The wrist is bent by a toothed belt, and I need the pulley that goes on the motor unit's output. Each robot has two, so 400 a year.

z = 0 is the output face. It has a 16 mm pilot, 1.5 high, and four M2.5 threads on a 24 mm circle; the turning ring is 31 mm across. A fixed plate surrounds it up to z 4, with a 34 mm hole. To tension the belt, the motor unit slides in that plate, up to 1 mm either way along the belt. The belt is HTD 5M in a high-torque grade with carbon cord, 245 mm long and 10 mm wide, and runs from z 5.3 to 15.3. The other pulley has 28 teeth at 57.4 mm centres, and a guide flange on the belt's inner edge, the one nearer the plate. A cover begins at z 17.5 in the middle, falls to z 16.6 at 20 mm to each side, and leaves 49 mm across.

Torque is 5 Nm continuous and 11 Nm at peak, in both directions.

Belt length and centres leave 24 teeth for this pulley. At their 19.1 mm pitch radius, 11 Nm pulls the belt with 576 N.

The fixed plate splits the shape in two. A 31 mm hub passes its hole with 1.5 mm all round in mid-travel, and still 0.5 mm when the motor unit is slid right to one end, and the toothed rim starts at z 5.1, just above the plate. Since the other pulley guards the belt's inner edge, I put one flange on the outer edge only, 40 mm across and 0.8 mm thick. The inner side is open, so the pulley slides into the belt from outside.

The screws go in from outside. Their counterbores run down to leave 5 mm under the heads, so M2.5 × 10 screws get 5 mm of thread. There is still 1.7 mm of metal between counterbores and tooth roots. It is milled from 6061, and the bored 16 mm seat centres it.

The model, in build123d:

```python
"""Drive pulley."""

import math
from typing import NamedTuple
from build123d import *

CHEEK_GAP = 33


class Frame(NamedTuple):
    """What joint modules of one motor frame share. Depths count back from the output face."""
    name: str
    body: float  # motor housing
    stator: float
    rotor: float
    pilot: float  # spigot on the output
    shaft: float
    race: float  # outside of the rotor bearings
    tube: float
    tie: float  # screws through board and end shield
    tie_l: int
    ring: float  # depth of the output bearing, ...
    gear: float  # ... of the reducer
    end: float  # ... of the housing
    board: float  # ... and of the board
    bearing: str
    lead: float  # hole in the end shield for the sleeve of the motor's three leads
    lead_r: float
    race_w: float  # width of the rotor bearings, ...
    race_z: float  # ... and depth of the front one
    stack_z: float  # depth of the stator's iron
    heads: float  # the windings stand so far out of each end of it
    cord: float  # the cable through the tube


class Module(NamedTuple):
    """A hollow-shaft strain wave joint."""
    name: str
    frame: Frame
    d: float
    bolts: float  # bolt circle to the link that carries it
    bolt: float
    out_d: float
    out_bolts: float
    out_bolt: float
    count: int
    gear_d: float
    stack: float
    ratio: int
    rated: float  # at most 0.7 of the motor's torque times the ratio, and at most what the reducer bears
    peak: float
    speed: float


WRIST_FRAME = Frame("Wrist", 40, 30, 18, 16, 12, 18, 8, 2, 20, 7, 15, 35, 45, "6701", 3, 13, 4, 14.5, 22, 3, 3)
SMALL = Module("Wrist", WRIST_FRAME, 52, 46, 2.5, 31, 24, 2.5, 4, 28, 8, 100, 5, 11, 180)
LEAD_IN = 0.4
TEETH = (24, 28)
BELT_PITCH = 5
BELT_W = 10
PULLEY_X = 38.3
ON, BELOW = (Align.CENTER, Align.CENTER, Align.MIN), (Align.CENTER, Align.CENTER, Align.MAX)
METRIC = {2: (0.4, 1.6, 2.4, 4.4), 2.5: (0.45, 2.05, 2.9, 5.2), 3: (0.5, 2.5, 3.4, 6.2), 4: (0.7, 3.3, 4.5, 7.5), 5: (0.8, 4.2, 5.5, 9.5), 6: (1, 5, 6.6, 11), 8: (1.25, 6.8, 9, 14), 10: (1.5, 8.5, 11, 18)}


def polar(r, angle, centre=(0, 0)):
    return (centre[0] + r * math.cos(math.radians(angle)), centre[1] + r * math.sin(math.radians(angle)))


def around(d, count, start=0, centre=(0, 0)):
    """Spots on a bolt circle."""
    return [polar(d / 2, start + 360 * k / count, centre) for k in range(count)]


def disc(r, plane=Plane.XY, centre=(0, 0)):
    return plane * Pos(*centre) * Face(Wire.make_circle(r))


def holes(plane, spots, d, depth=400):
    """Holes down from the plane."""
    with Locations([plane * Pos(*spot) for spot in spots]):
        Cylinder(d / 2, depth, align=BELOW, mode=Mode.SUBTRACT)


def seated(plane, spots, d, depth=400):
    """Bores that fit something, each with its lead-in."""
    holes(plane, spots, d, depth)
    with Locations([plane * Pos(*spot) for spot in spots]):
        Cone(d / 2, d / 2 + LEAD_IN, LEAD_IN, align=BELOW, mode=Mode.SUBTRACT)


def cleared(plane, spots, size, sunk=0, depth=400):
    """Clearance holes, counterbored so deep."""
    holes(plane, spots, METRIC[size][2], depth)
    if sunk:
        holes(plane, spots, METRIC[size][3], sunk)


def rod(r, plane, length, centre=(0, 0)):
    return Solid.extrude(disc(r, plane, centre), plane.z_dir * length)


def out_spots(m):
    return around(m.out_bolts, m.count, 45 if m is SMALL else 0)


def output_seat(plane, m):
    """Pilot bore for a module's output."""
    seated(-plane, [(0, 0)], m.frame.pilot)


def pulley_radius(teeth):
    """HTD 5M: the tips lie 0.57 inside the pitch line."""
    return teeth * BELT_PITCH / math.tau - 0.57


def pulley_teeth(plane, teeth):
    """A guide flange and the toothed rim, standing on the plane. The two pulleys have their flanges on opposite sides of the belt."""
    add(rod(pulley_radius(teeth) + 1.4, plane, 0.8))
    with BuildSketch(plane) as rim:
        Circle(pulley_radius(teeth))
        with PolarLocations(pulley_radius(teeth) - 0.55, teeth):
            Circle(1.65, mode=Mode.SUBTRACT)
    extrude(rim.sketch, BELT_W + 1.2)


top = PULLEY_X + BELT_W + 1 - CHEEK_GAP
with BuildPart() as pulley:
    Cylinder(SMALL.out_d / 2, top, align=ON)
    pulley_teeth(-Plane.XY.offset(top), TEETH[0])
    output_seat(Plane.XY, SMALL)
    cleared(Plane.XY.offset(top), out_spots(SMALL), 2.5, top - 5)

result = pulley.part
```
